Design the driving gear between a worm reducer and the large wheel that turns the machine's rotor. The wheel has 90 teeth of module 3, 20° pressure angle and 30 mm face. Its axis is 162 mm from yours.

The reducer has a hollow shaft of 25 mm bore and 92 mm length, with a keyway for an 8 x 7 key. Its near end lies 22.5 mm behind the wheel's rear face. Between them, from 11 mm behind that face, is a flange with a 44 mm hole. Reducer, flange and gear are drawn out backwards together through a 64 mm hole in the gear case's wall.

A limiter slips at 63 N·m. Speed is 15 rev/min, both ways, in grease. Six a year.

The centre distance leaves 18 teeth: 3 x (90 + 18) / 2 = 162 mm. The tip circle is then 60 mm, which passes the 64 mm hole.

At 63 N·m the tooth force is 2,330 N, about 84 MPa at the root. The gear turns slowly but runs for years in grease, so I take 42CrMo4, hobbed, with hardened teeth. The face is 34 mm, 2 mm over the wheel at each side, so an axial error costs no contact.

Gear and shaft are one piece. A 36 mm neck passes the flange and ends in a shoulder on the reducer's shaft. There the overhung load gives 93 N·m, or 61 MPa in the 25 mm section.

The shaft is ground to 24.98 mm and is 90 mm long. That is 2 mm short of the hollow shaft, so a washer and an M8 screw in its end can pull it tight. A 50 mm key takes the torque.

The part in CadQuery (millimetres):

```python
"""Pinion. z runs backwards from the front face of its teeth; the wheel's rear face lies at z = 32."""

import math
import cadquery as cq

PITCH = {5: 0.8, 6: 1, 8: 1.25, 10: 1.5, 12: 1.75, 16: 2}  # ISO metric coarse
PLATE_Y = 50
PLATE_T = 15
DRUM_L = 120
HUB_Y = PLATE_Y + PLATE_T + DRUM_L
HUB_T = 24
SWIVEL_L = 42
SWIVEL_Y = HUB_Y + HUB_T + 1
CASE_Y = SWIVEL_Y + SWIVEL_L
CASE_DEPTH = 52
CASE_BOSS_H = 15
DRIVE_Y, DRIVE_T = CASE_Y + CASE_DEPTH, 10
MODULE = 3
PINION_TEETH = 18
BACKLASH = 0.1
GEAR_Y = CASE_Y + CASE_BOSS_H + 2
GEAR_W = 30
PINION_W, PINION_NECK, PINION_SHAFT, PINION_SHAFT_L, PINION_TAP, PINION_KEY_AT = 34, 36, 25, 90, 24, 35
PINION_KEY = (8, 7, 50, 4, 3.3)
HOUSING_Y = DRIVE_Y + DRIVE_T
REDUCER_SPIGOT_H = 2.5
ADAPTER_T = 10
REDUCER_Y = HOUSING_Y + ADAPTER_T
PINION_Y = GEAR_Y - (PINION_W - GEAR_W) / 2
PINION_SHOULDER = REDUCER_Y - REDUCER_SPIGOT_H - PINION_Y


def half_section(points):
    """The outline of a turned piece, from (radius, z) corners."""
    return cq.Workplane("XZ").polyline(points).close()


def tap(body, d, depth):
    """A blind metric thread in the middle of the top face, drilled three pitches deeper."""
    top = body.faces(">Z").workplane(origin=(0, 0, 0))
    return top.cboreHole(d - PITCH[d], d, depth, depth + 3 * PITCH[d])


def key_seat(key, shaft_d, at):
    """A round-ended seat on the +x side of a shaft along z."""
    plane = cq.Plane(origin=(shaft_d / 2 - key[3], 0, at), xDir=(0, 0, 1), normal=(1, 0, 0))
    return cq.Workplane(plane).slot2D(key[2], key[0]).extrude(key[3])


def gear_outline(teeth):
    """Involute teeth, 20 degrees, with one tooth on +x."""
    pitch = MODULE * teeth / 2
    base, tip, root = pitch * math.cos(math.radians(20)), pitch + MODULE, pitch - 1.25 * MODULE

    def half(r):
        angle = math.acos(min(base / r, 1))
        return (math.pi * MODULE / 2 - BACKLASH) / (2 * pitch) + math.tan(math.radians(20)) - math.radians(20) - math.tan(angle) + angle

    def spot(r, a):
        return (r * math.cos(a), r * math.sin(a))

    low = max(base, root)
    mid = (low + pitch + tip) / 3
    step = 2 * math.pi / teeth
    outline = cq.Workplane("XY").moveTo(*spot(root, -half(low)))
    for k in range(teeth):
        a = k * step
        if root < base:
            outline = outline.lineTo(*spot(low, a - half(low)))
        outline = (
            outline.threePointArc(spot(mid, a - half(mid)), spot(tip, a - half(tip)))
            .threePointArc(spot(tip, a), spot(tip, a + half(tip)))
            .threePointArc(spot(mid, a + half(mid)), spot(low, a + half(low)))
        )
        if root < base:
            outline = outline.lineTo(*spot(root, a + half(low)))
        outline = outline.threePointArc(spot(root, a + step / 2), spot(root, a + step - half(low)))
    return outline.close()


end, r = PINION_SHOULDER + PINION_SHAFT_L, (PINION_SHAFT - 0.02) / 2
shaft = half_section(
    [(0, PINION_W), (PINION_NECK / 2, PINION_W), (PINION_NECK / 2, PINION_SHOULDER), (r, PINION_SHOULDER), (r, end - 1), (r - 1, end), (0, end)]
).revolve(360, (0, 0, 0), (0, 1, 0))

pinion = (
    gear_outline(PINION_TEETH)
    .extrude(PINION_W)
    .union(shaft)
    .cut(key_seat(PINION_KEY, PINION_SHAFT, PINION_SHOULDER + PINION_KEY_AT))
)

result = tap(pinion, 8, PINION_TAP)
```
